- Lifts and drives a racing quadcopter; this one turns anticlockwise, seen from above.
- Five-inch class. The nearest neighbouring rotor's axis is 141.6 mm away, with a propeller of the same size.
- Shaft: 5 mm, standing 13.5 mm above a flat seat 11.5 mm across. Its M5 thread starts 5.5 mm above the seat, and a flanged lock nut 5 mm high clamps the hub.
- Drive: 0.15 N m at about 25,000 rpm; up to 37,000 rpm unloaded.
- Thrust: 13 N wanted, 20 N at most.
- The craft should pass 100 km/h.
- It will hit gates and grass.
- The press fills glassy plastics no thinner than 1.0 mm.
- 3,000 a year.

Gate strikes call for a tough plastic, and twisted blades in this number call for a mould. I choose polycarbonate, injection moulded.

The diameter is 128 mm, which leaves 13.6 mm to the next disc. Three blades have a pitch near 100 mm in the outer half: 42 m/s at 25,000 rpm, or 150 km/h before slip. The sections thin from 4.4 mm at the root to 1.3 mm near the tip. Trailing edges are rounded off where they reach about 1 mm, the press's limit, at an estimated cost of 5 % in torque. The roots flare into the hub; I estimate 23 MPa there at 37,000 rpm, to be tested.

The hub is 13.5 mm across and 7.5 mm high, so the nut finds thread and the shaft still shows above it. Three pockets from below, between the roots, keep its walls near 1.3 mm. The plastic enters on the axis and fills all blades alike; the gate is then drilled out of the 5.1 mm bore.

The model, in CadQuery:

```python
"""Propeller CCW."""

import math
import cadquery as cq

PROP_D, BLADES, HUB_D, HUB_H, HUB_BORE = 128, 3, 13.5, 7.5, 5.1
HUB_POCKET, HUB_POCKET_ARC, HUB_POCKET_DEEP, HUB_PARTING, HUB_DRAFT = (3.9, 5.4), 44, 4.5, 2.8, 1.5  # the pockets lie between the blades' roots
BLADE = (  # radius; leading edge y, z; trailing edge y, z; thickness. The root flares into the hub, and the outer half has a pitch near 4 inches
    (3, 4.9, 4.6, -4.7, 1.9, 4.4),
    (5.5, 4.9, 4.9, -4.7, 1.6, 4.1),
    (8, 5.3, 5.5, -5.1, 1.0, 2.9),
    (11.5, 6.2, 6.2, -6.2, 0.3, 2.4),
    (17, 7.4, 6.9, -7.3, -0.2, 2.1),
    (25, 8.5, 7.1, -7.5, -0.2, 1.8),
    (33, 9.2, 6.9, -6.7, 0.3, 1.6),
    (41, 9.4, 6.4, -5.6, 0.9, 1.5),
    (48, 9.1, 5.9, -4.0, 1.6, 1.4),
    (54, 8.4, 5.4, -2.4, 2.2, 1.3),
    (60, 7.3, 5.1, -0.6, 3.0, 1.3),
    (65, 5.8, 4.8, -2.6, 2.6, 1.3),
)
AEROFOIL = ((0.015, 0.36), (0.06, 0.68), (0.16, 0.92), (0.36, 1), (0.7, 0.9), (0.88, 0.76), (0.96, 0.6), (0.99, 0.33), (1, 0))  # shares of the chord and of the thickness
CAMBER, TRAILING_EDGE, TIP_SWEEP = 0.05, 0.3, ((57.5, 9), (62.2, 3.8), (PROP_D / 2, -3))


def sin(angle):
    return math.sin(math.radians(angle))


def polar(radius, angle):
    return radius * math.cos(math.radians(angle)), radius * sin(angle)


def camber_point(row, f):
    """The point of a blade section's mean line at the share f of its chord, from the leading edge."""
    r, y0, z0, y1, z1, _ = row
    return cq.Vector(r, y0 + f * (y1 - y0), z0 + f * (z1 - z0) + 4 * CAMBER * (y0 - y1) * f * (1 - f))


def blade_section(row):
    back, face = (
        [camber_point(row, f) + cq.Vector(0, 0, side * (TRAILING_EDGE * f * (1 - t) + t * row[5]) / 2) for f, t in AEROFOIL]
        for side in (1, -1)
    )
    knots = [math.sqrt(f) for f, _ in AEROFOIL]
    skin = cq.Edge.makeSpline([*back[::-1], camber_point(row, 0), *face], parameters=[*[-k for k in knots[::-1]], 0, *knots])
    return cq.Wire.assembleEdges([skin, cq.Edge.makeLine(face[-1], back[-1])])


def blade():
    tip = (
        cq.Workplane("XY")
        .moveTo(*TIP_SWEEP[0])
        .threePointArc(TIP_SWEEP[1], TIP_SWEEP[2])
        .lineTo(PROP_D, TIP_SWEEP[-1][1])
        .lineTo(PROP_D, TIP_SWEEP[0][1])
        .close()
        .extrude(HUB_H)
    )
    return cq.Workplane(obj=cq.Solid.makeLoft([blade_section(row) for row in BLADE])).cut(tip)


def hub_pocket():
    inner, outer = HUB_POCKET
    half = HUB_POCKET_ARC / 2
    return (
        cq.Workplane("XY")
        .moveTo(*polar(outer, -half))
        .threePointArc(polar(outer, 0), polar(outer, half))
        .tangentArcPoint(polar(inner, half), relative=False)
        .threePointArc(polar(inner, 0), polar(inner, -half))
        .tangentArcPoint(polar(outer, -half), relative=False)
        .close()
        .extrude(HUB_POCKET_DEEP, taper=1)
    )


def make_propeller_ccw():
    wall = [(HUB_D / 2 - abs(z - HUB_PARTING) * sin(HUB_DRAFT), z) for z in (0, HUB_PARTING, HUB_H)]
    propeller = (
        cq.Workplane("XZ")
        .polyline([(0, 0), *wall, (0, HUB_H)])
        .close()
        .revolve(360, (0, 0, 0), (0, 1, 0))
        .rotate((0, 0, 0), (0, 0, 1), 60)
    )
    one, pocket = blade(), hub_pocket()
    angles = [i * 360 / BLADES for i in range(BLADES)]
    for angle in angles:
        propeller = propeller.union(one.rotate((0, 0, 0), (0, 0, 1), angle))
    for angle in angles:
        propeller = propeller.cut(pocket.rotate((0, 0, 0), (0, 0, 1), angle + 60))
    return propeller.cut(cq.Workplane(obj=cq.Solid.makeCone(HUB_BORE / 2 + HUB_H * sin(0.6), HUB_BORE / 2, HUB_H)))


result = make_propeller_ccw()
```
